The block at the heart of a J-shaped tonearm joins tube, counterweight stub and bearings. Datum: the crossing of the tube's axis with the two pivot axes.

- Ahead: a tube 9 mm across, its end 8 mm from the datum. Its wall has a hole for an M2.5 set screw 15 mm ahead, on the right seen from behind.
- Behind: a stub with a 6.94 mm spigot 8 mm long and a 10 mm shoulder at 17.5 mm.
- Level axis: ball bearings 3 × 7 × 3 mm with outer faces at ±14.5 mm. This axis is square to the headshell, so it is turned 36.5° from square to the tube.
- Five wires come from the tube and go straight down, in a 5 mm sleeve.
- The surrounding ring's opening is 32.4 mm wide, 19.4 mm high at the middle and 11.6 mm at the ends. Its bosses leave 31 mm between them on the level axis.

The headshell sits 62 mm to the right, seen from behind; a 5 N lift there twists the tube. Keep it light. 3,000 a year.

Four arms meet at an odd angle, which would be slow to mill from solid. The block is an aluminium A380 die casting; its bores are then drilled and reamed, so their alignment does not depend on the casting.

The body is 16 mm across in the middle and slims to 13 mm at the nose and 12 mm at the tail, towards the thinner tube and stub. The trunnions step from 13 to 10 mm towards their ends, to fit the low ends of the ring's opening. Each has a 7.02 mm seat for a bonded bearing.

The tube slides 19 mm into a 9.1 mm bore and is bonded. The lift twists it with 5 N × 62 mm = 310 N mm, so a set screw in the nose also keys it. A 7 mm bore takes the stub's spigot.

A 5 mm hole leads the wires down from the centre. Two pockets from below take metal out where the trunnions join the body, which saves mass. The walls are still uneven: the arms are cast solid, up to 16 mm thick, so their cores may be porous. The bores take most of that out; look in the first castings for pores that they open. Each pocket also breaks into the drill point behind the bearing, in a gap about 2 mm across, but stops 1 mm short of the bearing's seat.

The part in CadQuery (millimetres):

```python
"""Pivot block."""

from math import cos, radians, sin
import cadquery as cq

BEND = 36.5
TUBE_D = 9
TUBE_START = 8
TUBE_SCREW = 15
TRUNNION = 14.5
BEARING_SEAT = 7.02
BEARING_W = 3
NOSE = 27
TAIL = 17.5
STUB_SEAT = 7
WIRE_EXIT = 5


def polar(r, angle):
    return r * cos(radians(angle)), r * sin(radians(angle))


def turned(*points):
    """A solid of revolution about y from (radius, height) points."""
    return cq.Workplane("XY").polyline(points).close().revolve(360, (0, 0, 0), (0, 1, 0))


def bearing_seat(y):
    """The cone that the drill leaves touches only the outer race."""
    return turned((0, y - BEARING_W - 2.1), (BEARING_SEAT / 2, y - BEARING_W), (BEARING_SEAT / 2, y), (0, y))


def make_pivot_block(cast=False):
    p = turned((0, -NOSE), (3, -NOSE), (6, 0.2 - NOSE), (6.5, 1 - NOSE), (8, -11), (8, 10), (6, TAIL - 0.06), (3.5, TAIL), (0, TAIL))
    trunnion = turned((0, 0), (6.5, 0), (6.5, TRUNNION - 4), (5, TRUNNION - 3), (5, TRUNNION - 0.15), (2, TRUNNION), (0, TRUNNION))
    for angle in TRUNNIONS:
        p = p.union(trunnion.rotate((0, 0, 0), (0, 0, 1), angle))
    # cored from below
    p = p.cut(
        cq.Workplane("XY", origin=(0, 0, -9))
        .pushPoints([polar(8.3, -BEND), polar(-8.3, -BEND)])
        .circle(4.7 / 2)
        .extrude(12.5, taper=3)
    )
    if cast:
        return p
    for angle in TRUNNIONS:  # bores
        p = p.cut(bearing_seat(TRUNNION).rotate((0, 0, 0), (0, 0, 1), angle))
    p = p.cut(turned((0, -NOSE), (TUBE_D / 2 + 0.05, -NOSE), (TUBE_D / 2 + 0.05, -TUBE_START), (0, 2.7 - TUBE_START)))
    p = p.cut(cq.Workplane("XZ").circle(STUB_SEAT / 2).extrude(2 * NOSE, both=True))
    # the wires' way down the upright axis, and the screw that keys the tube
    p = p.cut(cq.Workplane("XY").circle(WIRE_EXIT / 2).extrude(-10))
    p = p.cut(cq.Workplane("YZ", origin=(0, -TUBE_SCREW, 0)).circle(2.5 / 2).extrude(-10))
    return p


TRUNNIONS = [turn + 90 - BEND for turn in (0, 180)]

result = make_pivot_block()
```
